A self-adhesive LED strip, 10 mm wide, 1.4 m long and 7 W, has to run round the inside of a robot's light ring and shine outward. It needs something to stick to.

Everything is centred on the robot's axis. The ring-shaped space is 25 mm high, between a plastic sheet below and a steel deck above. Its translucent outer wall has an inner radius of 241 mm; leave at least 10 mm between it and the strip, which is 2.5 mm thick. A vertical cable tube reaches out to 215.5 mm radius at one place. The strip's lead leaves that tube at half height and must get round to the front of the strip there.

It is dry inside, and the only load is the strip's own weight. The LEDs last longer if kept cool. We build 200 robots a year.

The strip wants a smooth, round, heat-spreading backing. A band of 1 mm aluminium does all three: it is laser-cut as a straight strip and rolled to an open ring, with no tool of its own.

The outer radius is 225 mm. With the LEDs on it, 13.5 mm remain to the translucent wall, and 8.5 mm lie between the band's inside and the cable tube.

The band is 24 mm high in a 25 mm space, so it stands on the plastic sheet, where it is bonded, and doesn't touch the deck. Its two faces have about 0.066 m² together. At 7 W that means a rise of roughly 13 degrees in still air.

The ring stays open by 8 degrees, about 31 mm, placed at the cable tube. The lead comes through this gap to the front. That leaves 1.38 m of backing, so the 1.4 m strip is trimmed to suit.

The model, in build123d:

```python
"""LED band."""

import math
from build123d import *

RING_H = 25
BAND_R, BAND_T, BAND_GAP = 225, 1, 8  # carries the LED strip


def polar(radius, bearing):
    return radius * math.sin(math.radians(bearing)), -radius * math.cos(math.radians(bearing))


def rolled(radius, thickness, height, first, last):
    """A strip rolled round z from one bearing to another; radius is its outside."""
    with BuildPart() as strip:
        with BuildSketch(Plane((0, 0, 0), x_dir=(*polar(1, first), 0), z_dir=(*polar(1, first - 90), 0))):
            with Locations((radius, 0)):
                Rectangle(thickness, height, align=(Align.MAX, Align.MIN))
        revolve(axis=Axis.Z, revolution_arc=last - first)
    return strip.part


with BuildPart() as band:
    add(rolled(BAND_R, BAND_T, RING_H - 1, BAND_GAP / 2, 360 - BAND_GAP / 2))

result = band.part
```
